A small key hook needs a self-closing gate; 200,000 a year.

Two steel plates, each 1.5 mm thick, meet at z = 0 with 0.1 mm between them. The front plate has a 1.5 mm hole at (0, 0). The rear plate has one at (−2.3, 0). Both holes run along z and are open from the outside. The hook's lip has its seat at y = −0.7, from x = 13.2 to 14.9; the gate rests on it when shut. On the +y side, a handle wall covers the front plate up to z = 2.35.

A thumb or a ring pushes the gate toward +y, through up to 39°, where it meets the hook. Rings up to 3 mm thick must pass between the gate's end and the hook's inside, which is 18.3 mm from the front hole at its furthest. It should come back to the lip by itself, and there is no room for another spring. It lives among keys, sweat and rain.

The two holes don't share an axis, and I use that. A single loop of wire with one pin in each hole can't swing freely: pushing it in twists the loop, and the twist brings it back. So the gate is its own spring.

Bent flat, though, the wire has no twist left when the gate is shut: nothing presses the loop on the lip, and the 0.1 mm of play in the holes lets it stand about 0.6 mm off. So the long leg has a set of 5.5° where it meets the loop, and its pin stands 1.2 mm toward −y until it is sprung into its hole. That holds the shut loop on the lip with about 1.4 N. The program draws the wire as it is before it is fitted.

It is 1.4 mm type 302 spring wire, which fits the 1.5 mm holes and is bent in one pass on a wire former, which turns the wire for the set. The legs run 7 mm apart between centres, so the front one clears the handle wall by 0.45 mm, and they have room to twist. One leg is 2.3 mm longer, to reach the rear hole. The pins stop 0.1 mm short of z = 0, so they never meet.

The loop's outside is 14.8 mm from the front hole. That covers the lip's seat and leaves 3.5 mm to the hook for a ring. The corners have a 2 mm radius on the wire's centreline, gentle enough for hard wire.

The part in FreeCAD (millimetres):

```python
"""Gate."""

import math

import FreeCAD as App
import Part
from FreeCAD import Vector

WIRE_D = 1.4
WIRE_R = 2.0
GATE_OFFSET = 2.3
GATE_L = 14.1
LOOP_R, PIN_L = 3.5, 3.4  # the loop takes the twist
GATE_FREE = 5.5  # degrees that the long leg is set aside, which holds the shut loop on the lip

bend_x = GATE_L - LOOP_R
bend_centre = Vector(bend_x, -WIRE_R, -LOOP_R)
set_bend = Part.makeCircle(WIRE_R, bend_centre, Vector(0, 0, 1), 90, 90 + GATE_FREE)
long_leg = bend_x + GATE_OFFSET - set_bend.Length
leg_x = bend_x - long_leg
arc_inset = WIRE_R * (1 - math.sqrt(0.5))  # from a bend's square corner to the middle of its arc, along x and z

start = Vector(0, 0, LOOP_R - PIN_L)
p1 = Vector(0, 0, LOOP_R - WIRE_R)
p2 = Vector(WIRE_R, 0, LOOP_R)
p3 = Vector(bend_x, 0, LOOP_R)
p4 = Vector(bend_x, 0, -LOOP_R)
short_side = [
    Part.LineSegment(start, p1).toShape(),
    Part.Arc(p1, Vector(arc_inset, 0, LOOP_R - arc_inset), p2).toShape(),
    Part.LineSegment(p2, p3).toShape(),
    Part.Arc(p3, Vector(GATE_L, 0, 0), p4).toShape(),
]

# The long leg, turned about the centre of the set's bend
p5 = Vector(leg_x + WIRE_R, 0, -LOOP_R)
p6 = Vector(leg_x, 0, WIRE_R - LOOP_R)
long_side = Part.Wire([
    Part.LineSegment(p4, p5).toShape(),
    Part.Arc(p5, Vector(leg_x + arc_inset, 0, arc_inset - LOOP_R), p6).toShape(),
    Part.LineSegment(p6, Vector(leg_x, 0, PIN_L - LOOP_R)).toShape(),
])
long_side.rotate(bend_centre, Vector(0, 0, 1), GATE_FREE)

path = Part.Wire(short_side + [set_bend] + long_side.Edges)
profile = Part.Wire(Part.makeCircle(WIRE_D / 2, start, Vector(0, 0, 1)))
gate = path.makePipeShell([profile], True, False, 1)

result = gate
Part.show(result)
```
